A ring is wanted that traps the rim seal on the front of a vacuum valve's disc. Take heights from the face on which it seats.

The disc offers an 86.9 mm spigot, 7 high, and a 138.8 pocket. Outside the pocket stands the seal's shoulder, 141.2 across and 5.3 high. Six blind M5 threads lie on 124. Their screws are vented, and two slots in the seating face, 4 mm wide and 0.5 deep, vent the pocket inward to the spigot.

The seal is a 4 mm cord centred at height 3. The disc already has a 45° flank behind it. Your part forms the matching one in front, so that the mouth between the rounded lips is 3.6 mm wide.

The disc turns about an axis 5.5 mm below the seating face. Everything must stay at least 0.3 mm inside a sphere of 74.2 mm radius about its centre. Screw heads may not stand above height 7.

It works in high vacuum and comes off whenever the seal is renewed. Yearly need: 400.

The ring has one precise task, placing the front lip of the seal's groove. It seats metal to metal, and its 87 mm bore on the spigot alone centres it. The 138 mm outside keeps 0.4 mm from the pocket, so the two fits do not fight.

The blank is laser cut from 304, turned on both sides and counterbored. The 45° flank is ball milled, which leaves a 1 mm radius in its corners. The lip is rounded to 0.3 mm to spare the rubber. Above the disc's shoulder the ring keeps a 0.5 mm gap, which the 1 mm radius narrows to about 0.2 mm at the shoulder's inner edge.

The rim is 146 mm across. A square front corner there would pass the 74.2 mm sphere by little more than 0.1 mm, so it is bevelled to 145 mm over the last 1.8 mm. The gap is then about 0.4 mm.

Six counterbores, 12 mm wide and 5 mm deep, sink the screw heads and leave 2 mm under them.

The model, in FreeCAD:

```python
"""Clamp ring."""

import math
import FreeCAD as App
import Part
from FreeCAD import Vector

SEAL_Z = 8.5
M5_CLEAR = 5.5
EDGE = 0.3
RING_RIM_D, RING_FACE_D, RING_BEVEL = 146, 145, 1.8
DISC_FACE = 12.5
RING_BORE = 87
RING_T, RING_D, RING_BACK_D, RING_LEAD = 7, 138, 133, 1.5
RING_SEAT = DISC_FACE - RING_T
RING_CIRCLE, RING_SCREWS, RING_SINK_D = 124, 6, 12
RING_SINK = 5  # leaves 2 mm under the heads; the screw holes run on through the ring, to blind threads in the disc
GROOVE_W, FLANK, LIP_R, LIP_T = 3.6, 45, 0.3, 1.2  # a dovetail, 85% full; its width is that between the rounded lips
ROOT_R = 1  # left by a ball mill, in place of a form tool on the lathe
LIP_AT = GROOVE_W / 2 + LIP_R - LIP_R * math.tan(math.radians(45 + FLANK / 2))
GROOVE_FRONT = DISC_FACE - LIP_T
RING_PLACES = [App.Rotation(Vector(0, 0, 1), i * 360 / RING_SCREWS).multVec(Vector(RING_CIRCLE / 2, 0, 0))
               for i in range(RING_SCREWS)]


def corner(before, point, after, radius):
    """Start, middle and end of the arc that rounds a corner."""
    u, v = (before - point).normalize(), (after - point).normalize()
    half = u.getAngle(v) / 2
    reach = radius / math.tan(half)
    middle = point + (u + v).normalize() * (radius / math.sin(half) - radius)
    return [point + u * reach, middle, point + v * reach]


bore, rim, step = RING_BORE / 2, RING_RIM_D / 2, RING_D / 2
lip, floor = SEAL_Z + LIP_AT - RING_SEAT, GROOVE_FRONT - RING_SEAT
dovetail = {(step, floor): ROOT_R, (rim - (floor - lip) / math.tan(math.radians(FLANK)), floor): ROOT_R, (rim, lip): LIP_R}
section = [(bore, EDGE), (bore + EDGE, 0), (RING_BACK_D / 2, 0), (step, RING_LEAD), *dovetail,
           (rim, RING_T - RING_BEVEL), (RING_FACE_D / 2, RING_T), (bore + EDGE, RING_T), (bore, RING_T - EDGE)]
points = [Vector(x, 0, z) for x, z in section]
corners = []
for i, place in enumerate(section):
    if place in dovetail:
        corners.append(corner(points[i - 1], points[i], points[i + 1], dovetail[place]))
    else:
        corners.append([points[i]])

edges = []
for i, here in enumerate(corners):
    if len(here) == 3:
        edges.append(Part.Arc(*here).toShape())
    edges.append(Part.LineSegment(here[-1], corners[(i + 1) % len(corners)][0]).toShape())
ring = Part.Face(Part.Wire(edges)).revolve(Vector(0, 0, 0), Vector(0, 0, 1), 360)

for place in RING_PLACES:
    hole = Part.makeCylinder(M5_CLEAR / 2, RING_T + 2, place - Vector(0, 0, 1))
    sink = Part.makeCylinder(RING_SINK_D / 2, RING_SINK + 1, place + Vector(0, 0, RING_T - RING_SINK))
    ring = ring.cut(hole).cut(sink)

result = ring
Part.show(result)
```
